The setting spring of an air regulator presses on a rubber diaphragm through this plate. Heights are from the diaphragm's dry upper face.

- Spring: 22 mm outside, 14.4 mm inside; it must stay centred.
- Diaphragm: flat to 13.4 mm from the axis, then rising at 45° into a fold that must roll freely.
- A hub's 6 mm stud passes through the centre and is staked over the plate, with a head 9 mm across and 1.2 mm thick.
- With the air off, the hub lands on a stop ring of 10.4 to 14 mm diameter. The plate then carries 645 N (840 − 2.5 mm × 78 N/mm), possibly for months.
- Six ribs above, reaching in to 12.7 mm from the axis with their feet at +4.5, must stop the plate after 1 mm of lift.
- Dry side, vented to workshop air, −5 to 60 °C.
- 100,000 a year.

The hard case is with the air off: the spring pushes down at 9.1 mm radius while the stop holds at about 6.1 mm, and the load stays on. I mould the plate in nylon with 30% glass, which resists creep far better than plain nylon.

The load tries to dish the plate with a moment of 645 × 3.0 / 2π = 308 N·mm. At 3.5 mm thick, the stress at the hole's edge is 6 × 308 / (3.5² × 3.06 × ln(14 / 3.06)) = 32 MPa. At 2.5 mm it would be 64 MPa, too much to hold for months in warm nylon. The same 3.5 mm leaves the 1 mm of lift below the ribs.

The plate is 28 mm across, so the ribs catch its edge by 1.3 mm. Underneath, that edge is bevelled from about 12 mm radius outwards, to keep it off the diaphragm's fold.

A ring 14 mm across and 3 mm high centres the spring with 0.2 mm of play a side. It is hollow, which leaves room for the staked head.

The part in build123d (millimetres):

```python
"""Spring plate. Carries the main spring on the diaphragm"""

from build123d import *

RELIEF_STUD_D = 6
PLATE_T = 3.5
MAIN_SPRING = (3.8, 22, 4.5, 38.5)


def sketch(points, plane=Plane.XZ):
    """A closed outline; a third number rounds that corner."""
    with BuildSketch(plane) as outline:
        Polygon(*[p[:2] for p in points], align=None)
        for x, y, radius in [p for p in points if len(p) == 3]:
            fillet(outline.vertices().sort_by_distance((x, y, 0))[0], radius)
    return outline.sketch


hole_r, spigot_r = RELIEF_STUD_D / 2 + 0.06, MAIN_SPRING[1] / 2 - MAIN_SPRING[0] - 0.2
with BuildPart() as plate:
    revolve(sketch([(hole_r, 0), (12.2, 0, 1), (14, 1.3), (14, PLATE_T), (spigot_r, PLATE_T, 0.3), (spigot_r - 0.2, PLATE_T + 3),
                    (spigot_r - 1.5, PLATE_T + 3), (spigot_r - 1.7, PLATE_T), (hole_r, PLATE_T)]), Axis.Z)

result = plate.part
```
